The dispensing arm of a laboratory water purifier swings 85° to each side on an upright steel pin. Two of these bushes guide the pin in an aluminium beam, one entering from above and one from below.

- The beam is 20 mm thick and has a reamed 14 mm bore right through.
- Below a 20 mm collar the pin has a 12 mm journal, 22.5 mm long, and then steps down to an M10 thread.
- The collar turns on the upper bush. A 20 mm steel washer turns against the lower one, pressed by disc springs with up to 254 N. It must not come to rest on the journal's step, or the arm loses the friction that keeps it in place.
- Someone leaning on the outlet puts 80 N at 181 mm from the pin, which tilts it with 14.5 N·m.
- It works indoors, without grease.
- We need 4,000 a year.

Steel has to turn on this bush without grease, both round the journal and on the end face, so I chose acetal with a flange. It is turned from bar, with bore and seat cut in one chucking so that they run true. At 4,000 a year such a short round piece needs no mould.

Each flange is 1.5 mm thick. Beam and flanges together make 23 mm, 0.5 mm more than the journal, so the washer presses on acetal until 0.5 mm has worn away. The springs load the flange with 254/199 = 1.3 MPa.

The sleeve goes 9 mm into the beam, which leaves 2 mm between the two bushes. Their centres are about 12 mm apart, so the lean puts 14,500/12 = 1,200 N on each, or on average roughly 10 MPa over 12 × 10 mm.

The seat is 14.06 mm across for a press fit, and its last millimetre tapers to start it straight. Pressing closes the bore by about the same 0.06 mm. I therefore bore it to 12.12 mm, so that the pin still turns freely.

The part in build123d (millimetres):

```python
"""Pivot bush."""

from build123d import *

PIN_D = 12
COLLAR_D = 20
BUSH_D = 14
BUSH_L = 9
FLANGE_T = 1.5


def spun(*outline):
    """An outline of (r, z), turned about z."""
    return Solid.revolve(Face(Wire.make_polygon([(r, 0, z) for r, z in outline])), 360, Axis.Z)


def turned(outside, inside):
    return spun(*outside, *inside[::-1])


BUSH_BORE = PIN_D + 0.12
BUSH_OUTSIDE = [(BUSH_D / 2 - 0.2, -BUSH_L), (BUSH_D / 2 + 0.03, 1 - BUSH_L), (BUSH_D / 2 + 0.03, 0), (COLLAR_D / 2, 0), (COLLAR_D / 2, FLANGE_T)]

with BuildPart() as bush:
    add(turned(BUSH_OUTSIDE, [(BUSH_BORE / 2, -BUSH_L), (BUSH_BORE / 2, FLANGE_T)]))

result = bush.part
```
